- Holds a switch box's door shut, opens by a push of the finger, snaps in as the door closes, and takes a padlock with a 6 mm shackle.
- Datum: axis of the handle's 36 mm pivot, on the end wall's inner face. The latch turns on this pivot, 2.1 to 4.5 mm from the wall.
- Door: inner face 110.5 mm above the axis, 1.5 thick. Its slot lies 7.6 to 12.5 mm from the wall and runs from -21 to +10.5 mm sideways. The latch should help to close it.
- A beak on the handle sweeps at 94 to 106.5 mm radius, 4.5 to 7.5 mm from the wall.
- A fixed 6 mm rivet, 60 mm above the axis, is to limit the swing to 4°.
- A spring pulls 15 N on an M4 press-in stud 74 mm above the axis, at a lever of 48 mm.
- Pull on the door: 100 N.
- 2,000 a year.

The latch starts close to the wall but must come out through a slot further in, and the beak sweeps between. So the arm steps inward by 7.5 mm, between 82 and 92 mm radius, before it reaches the beak's path. One laser-cut blank of 2 mm S355 with a joggle bent on the brake does this.

A ring with a 36.3 mm bore turns on the pivot. The barb reaches to +16 mm, 5.5 past the slot's edge. A 4° swing moves it back 7.9 mm, so it clears. Its sloping top lets the closing door push it aside. The spring resists a finger at the tip with about 15 x 48 / 125 = 6 N.

The padlock's 8 mm hole lies above the door, so the shackle bars the door's way off. A wing below helps to close the slot.

A 100 N pull, offset by the joggle, bends the section at the rivet's slot: 100 x 7.5 / 6.5 = 115 MPa.

The model, in CadQuery:

```python
"""Door latch.

x runs inward from the end wall, whose inner face lies at x = -175.5; y runs up from the pivot's axis, z sideways from it.
Only DOOR_Y and AXIS_Y count from the box's back."""

from math import atan2, cos, degrees, radians, sin, tan
import cadquery as cq


def polar(r, angle, centre=(0, 0)):
    return centre[0] + r * cos(radians(angle)), centre[1] + r * sin(radians(angle))


SHEET = 1.5
LATCH_T = 2
PLAY = 0.3
DOOR_Y = 230.5
AXIS_Y = 120
PIVOT_D = 36
LATCH_X = -173.2
LATCH_SWING = 4
JOGGLE = 7.5
GUIDE_RIVET_R = 60
LATCH_STUD = (74, 0)
LATCH_SLOT = (-21, 10.5)
STUD_D = 4

x, barb, ease = LATCH_X + LATCH_T / 2, DOOR_Y + SHEET + 0.8 - AXIS_Y, degrees(PLAY / 2 / GUIDE_RIVET_R)

# the joggled sheet, bent to 2 inside
t = LATCH_T / 2
shift = t * tan(atan2(JOGGLE, 10) / 2)
bends = [
    (x - t, 82 + shift, 2 + LATCH_T),
    (x + JOGGLE - t, 92 + shift, 2),
    (x + JOGGLE + t, 92 - shift, 2 + LATCH_T),
    (x + t, 82 - shift, 2),
]
sheet = (
    cq.Workplane("XY", origin=(0, 0, -30))
    .polyline([
        (x - t, -30),
        bends[0][:2],
        bends[1][:2],
        (x + JOGGLE - t, barb + 25),
        (x + JOGGLE + t, barb + 25),
        bends[2][:2],
        bends[3][:2],
        (x + t, -30),
    ])
    .close()
    .extrude(60)
)
for u, v, r in bends:
    sheet = sheet.edges(cq.selectors.NearestToPointSelector((u, v, 0))).fillet(r)

# the outline, in (y, z)
START, DEPTH = -200, 60
ring = cq.Workplane("YZ", origin=(START, 0, 0)).circle(25).extrude(DEPTH)
arm = (
    cq.Workplane("YZ", origin=(START, 0, 0))
    .polyline([(0, -10), (barb + 22, -10), (barb + 22, 2), (barb + 2, 16), (barb, 16), (barb, 10), (0, 10)])
    .close()
    .extrude(DEPTH)
    .edges("|X and >Y")
    .fillet(3)
)
# this wing lies under the door's slot beside the arm and helps to close it
wing = (
    cq.Workplane("XY", origin=(START, 100, LATCH_SLOT[0] - 1))
    .box(DEPTH, DOOR_Y - AXIS_Y - 0.6 - 100, 1 - LATCH_SLOT[0], centered=False)
    .edges("|X")
    .fillet(1)
)

holes = (
    cq.Workplane("YZ", origin=(START, 0, 0))
    .circle((PIVOT_D + PLAY) / 2)
    .moveTo(barb + 8, 0)
    .circle(8 / 2)  # for a padlock
    .moveTo(*LATCH_STUD)
    .circle(STUD_D / 2)
    .extrude(DEPTH)
)

w = (6 + PLAY) / 2
a0, a1 = ease, LATCH_SWING - ease
middle = (a0 + a1) / 2
inner, outer = GUIDE_RIVET_R - w, GUIDE_RIVET_R + w
arc_slot = (
    cq.Workplane("YZ", origin=(START, 0, 0))
    .moveTo(*polar(outer, a0))
    .threePointArc(polar(outer, middle), polar(outer, a1))
    .threePointArc(polar(w, a1 + 90, polar(GUIDE_RIVET_R, a1)), polar(inner, a1))
    .threePointArc(polar(inner, middle), polar(inner, a0))
    .threePointArc(polar(w, a0 - 90, polar(GUIDE_RIVET_R, a0)), polar(outer, a0))
    .close()
    .extrude(DEPTH)
)

latch = sheet.intersect(ring.union(arm).union(wing)).cut(holes).cut(arc_slot)

result = latch
```
